Roll control surface for the right wing of a survey glider, 3,000 a year.

- Datum: the hinge line on the wing's top skin, measured from its inner end; length 416.
- Wing section at the hinge: 12 thick at the inner end, 10 at the outer. The wing's trailing edge lies 39 and 37 behind the hinge.
- The opening in the wing is 420 long; its front wall leans 14° forward below the hinge.
- Hinge: adhesive tape over the top skin, 9.5 mm onto each side, and a second strip down inside the gap.
- Travel: 20° up, 12° down.
- Control horn, 188 from the inner end: a base 14 x 14 underneath, centred 11 behind the hinge. Above it goes a plate 15 x 8. They are drawn together by two sleeves of 4.6 mm, 9 apart and 14 behind the hinge, which set the distance between base and plate to 5 mm.
- Hinge moment in a dive: 0.046 N m.

The surface has to match the wing's section and weigh little at its trailing edge, so it is bead foam like the wing. Its trailing edge is 3 mm thick, the least that beads fill.

The hinge is tape, so the front edge is shaped for it. There is a flat land on top that reaches 10 mm behind the hinge line, then a short upright face 0.6 behind the hinge line. Below that the nose leans back at 22°. With the wing's 14° this opens 36° for a down travel of 12°, and leaves room to press the inner strip in.

At the horn the curved skins would let base and plate tilt. Two parallel seats are sunk there, with 5.4 mm of foam between them. The sleeves stop the clamp at 5 mm, so the foam is squeezed by 0.4 and held without being crushed. Two 4.6 mm holes pass the sleeves.

The mould parts from the hinge land to the trailing edge.

The model, in CadQuery:

```python
"""Right aileron, drawn as the left one and mirrored.

The result's origin is the outer end of the hinge line: x runs to the inner end, y aft, z up from the hinge land. The horn, 188 from the inner end, is at x = 228.
"""

import math
import cadquery as cq


class Hinge:
    def __init__(self, start, end, up, slope, horn):
        self.start, self.end, self.up, self.slope, self.horn = start, end, up, slope, horn


FOAM_SQUEEZE = 0.4
HALF_SPAN, INCIDENCE, WASHOUT = 1000, 3.5, 1.5  # the tips stand flatter than the root, which therefore stalls first
WING_PLAN = [(12, 308, 536, 117.5, 28), (340, 309, 527, 123, 25), (550, 313, 516, 132, 22), (755, 328, 504, 140.5, 18), (800, 338, 503, 144, 17),
             (850, 352, 502, 152.5, 15), (910, 373, 502, 170, 12), (960, 401, 501, 188, 9), (990, 430, 495, 199.5, 6), (HALF_SPAN, 451, 481, 203, 4)]
WING = [(x, nose, tail, z + (tail - nose) * math.tan(math.radians(INCIDENCE - WASHOUT * (x / HALF_SPAN) ** 2)), z, thick) for x, nose, tail, z, thick in WING_PLAN]
CAMBER, WING_RIBS = 0.25, 36
TRAILING_EDGE = 3  # the thinnest edge that beads fill
UP = (0, 0, 1)
AILERON = Hinge((340, 488, 133.5), (755, 467, 149), UP, 12, 188)
HINGE_GAP = 0.6
HINGE_LAND = 1.5
MOVING_BEVEL = 22
TAPE_LAND = 10
HORN_BASE = (14, 14)
HORN_GRIP = 5
HORN_Y = 11
HORN_SCREWS = [(-4.5, 14), (4.5, 14)]
BACKPLATE = (15, 8)
BACKPLATE_BOSS_D = 4.6


def stations(rows, count):
    """Rows at even steps, on curves that pass through the given ones without overshoot."""
    steps = [math.dist(a[:5], b[:5]) ** 0.8 for a, b in zip(rows, rows[1:])]
    rates = [[(v - u) / h for u, v in zip(a, b)] for a, b, h in zip(rows, rows[1:], steps)]
    slopes = [rates[0], *([2 * p * q / (p + q) if p * q > 0 else 0 for p, q in zip(a, b)] for a, b in zip(rates, rates[1:])), rates[-1]]
    out = []
    for i in range(count):
        s, k = i * sum(steps) / (count - 1), 0
        while k < len(steps) - 1 and s > steps[k]:
            s, k = s - steps[k], k + 1
        t, h = s / steps[k], steps[k]
        out.append([(1 + 2 * t) * (1 - t) ** 2 * a + t * (1 - t) ** 2 * h * p + t * t * (3 - 2 * t) * b + t * t * (t - 1) * h * q
                    for a, b, p, q in zip(rows[k], rows[k + 1], slopes[k], slopes[k + 1])])
    return out


def foil_point(rib, s, side, camber):
    """A point of a four-digit aerofoil at the fraction s of the chord; side 1 is the top."""
    x, nose_y, tail_y, nose_z, tail_z, thick = rib
    half = 5 * thick * (0.2969 * s ** 0.5 - 0.126 * s - 0.3516 * s ** 2 + 0.2843 * s ** 3 - 0.1036 * s ** 4) + TRAILING_EDGE / 2 * s * s
    mean = nose_z + (tail_z - nose_z) * s + camber * thick * s * (1 - s) * (5 - 2 * s)
    return cq.Vector(x, nose_y + (tail_y - nose_y) * s, mean + side * half)


def foil(rib, camber):
    points = [foil_point(rib, (k / 9) ** 2, math.copysign(1, k), camber) for k in range(-9, 10)]
    return cq.Wire.assembleEdges([cq.Edge.makeSpline(points, parameters=list(range(19))), cq.Edge.makeLine(points[-1], points[0])])


def wing_skin():
    return cq.Solid.makeLoft([foil(rib, CAMBER) for rib in stations(WING, WING_RIBS)])


def hinge_length(hinge):
    return math.dist(hinge.start, hinge.end)


def level_frame(hinge):
    """x along the hinge line, y aft."""
    axis, up = (cq.Vector(hinge.end) - cq.Vector(hinge.start)).normalized(), cq.Vector(hinge.up)
    return cq.Plane(hinge.start, axis, up - axis * up.dot(axis))


def skin_frame(hinge):
    """x along the hinge line, y aft along the top skin."""
    return cq.Location(level_frame(hinge)) * cq.Location((0, 0, 0), (1, 0, 0), -hinge.slope)


def control_surface(skin, hinge):
    bevel = (30 - HINGE_LAND) * math.tan(math.radians(MOVING_BEVEL))
    surface = (
        cq.Workplane("YZ")
        .polyline([(TAPE_LAND, 10), (TAPE_LAND, 0), (HINGE_GAP, 0), (HINGE_GAP, -HINGE_LAND), (HINGE_GAP + bevel, -30), (80, -30), (80, 10)])
        .close()
        .extrude(hinge_length(hinge))
        .intersect(cq.Workplane(obj=skin.moved(skin_frame(hinge).inverse)))
    )
    # parallel seats for backplate and horn
    backplate_seat = (
        cq.Workplane("XY", origin=(hinge.horn, HORN_Y + 1, FOAM_SQUEEZE))
        .rect(BACKPLATE[0] + 1, HORN_BASE[1])
        .extrude(10)
    )
    horn_seat = (
        cq.Workplane("XY", origin=(hinge.horn, HORN_Y - 2, -HORN_GRIP))
        .rect(HORN_BASE[0] + 1, HORN_BASE[1] + 5)
        .extrude(-15)
    )
    screws = (
        cq.Workplane("XY", origin=(hinge.horn, 0, 0))
        .pushPoints(HORN_SCREWS)
        .circle(BACKPLATE_BOSS_D / 2)
        .extrude(2 * HORN_GRIP, both=True)
    )
    return surface.cut(backplate_seat).cut(horn_seat).cut(screws)


def make_left_aileron():
    return control_surface(wing_skin(), AILERON)


result = make_left_aileron().mirror("YZ", (hinge_length(AILERON) / 2, 0, 0))
```
